The hub passes up to 19 N m from a motor shaft to a brake disc that slides along it by a few tenths of a millimetre. It sits on a 17.02 mm seat against a 20 mm shoulder (z = 0), with a 5 × 5 × 12 key and a circlip groove that begins at z = 13; the disc's teeth are 10 mm long and lie between z = 2.35 and 12.35 when the brake is closed, moving up to 0.4 mm rearward when it is released. A bearing shield with a 34 mm bore has to pass over the fitted hub during assembly, lining dust is about, and 3,000 are needed a year.

The 34 mm bore limits the outside, so the hub gets 30 teeth of module 1, which makes 32 mm and leaves 1 mm all round. Many small teeth also leave metal over the key: about 2.7 mm between the keyway's corner and the tooth roots.

Nineteen newton metres at the 15 mm pitch radius is 1,270 N, shared by 30 teeth, so wear from rattling matters more than strength. C45 is enough. The blank is turned and reamed, the keyway broached and the teeth hobbed right through, as nothing stands in the hob's way.

The key's straight 7 mm carries 19 / 0.0085 = 2,240 N on a 2 mm flank, or 160 MPa. A length of 13 mm fills the seat up to the circlip and keeps the disc's teeth engaged over their whole travel. The tooth ends are bevelled so that the disc finds its way on.

CAD program (CadQuery, mm):

```python
"""Brake hub."""

import math
import cadquery as cq

LEAD_IN = 0.5
SPLINE_MODULE = 1
SPLINE_TEETH = 30
HUB_L = 13
HUB_SEAT = 17
KEY = 5
KEY_HUB = 2.3


def polar(radius, angle):
    return radius * math.cos(math.radians(angle)), radius * math.sin(math.radians(angle))


def turned(*points):
    """Round piece from its half section (r, z)."""
    return cq.Workplane("XZ").polyline(points).close().revolve(360, (0, 0, 0), (0, 1, 0))


def tooth_flank(module, teeth, steps=4):
    """(radius, half angle) up one involute flank, 20 degrees."""
    pressure = math.radians(20)
    pitch = module * teeth / 2
    base, root, tip = pitch * math.cos(pressure), pitch - 1.25 * module, pitch + module
    involute = lambda a: math.tan(a) - a
    half = lambda r: math.degrees(math.pi / (2 * teeth) + involute(pressure) - involute(math.acos(min(base / r, 1))))
    return [(r, half(r)) for r in (root + (tip - root) * k / steps for k in range(steps + 1))]


def gear_outline(module, teeth):
    flank, step = tooth_flank(module, teeth), 360 / teeth
    root, tip = flank[0][0], flank[-1][0]
    gear = cq.Workplane("XY").moveTo(*polar(root, -flank[0][1]))
    for k in range(teeth):
        up = [polar(r, k * step - a) for r, a in flank]
        down = [polar(r, k * step + a) for r, a in flank[::-1]]
        gear = (
            gear.spline(up[1:], includeCurrent=True)
            .threePointArc(polar(tip, k * step), down[0])
            .spline(down[1:], includeCurrent=True)
            .threePointArc(polar(root, (k + 0.5) * step), polar(root, (k + 1) * step - flank[0][1]))
        )
    return gear.close()


def keyed_bore(bore, length):
    """Bore with lead-ins and a DIN 6885 keyway at +y."""
    r = bore / 2
    hole = turned((0, 0), (r + LEAD_IN, 0), (r, LEAD_IN), (r, length - LEAD_IN), (r + LEAD_IN, length), (0, length))
    keyway = cq.Workplane("XY").box(KEY, r + KEY_HUB, length, centered=(True, False, False))
    return hole.union(keyway)


def toothed_blank(tip, length):
    return turned((0, 0), (tip - LEAD_IN, 0), (tip + 0.1, LEAD_IN + 0.1), (tip + 0.1, length - LEAD_IN - 0.1), (tip - LEAD_IN, length), (0, length))


result = (
    gear_outline(SPLINE_MODULE, SPLINE_TEETH)
    .extrude(HUB_L)
    .intersect(toothed_blank(SPLINE_MODULE * (SPLINE_TEETH + 2) / 2, HUB_L))
    .cut(keyed_bore(HUB_SEAT, HUB_L))
)
```
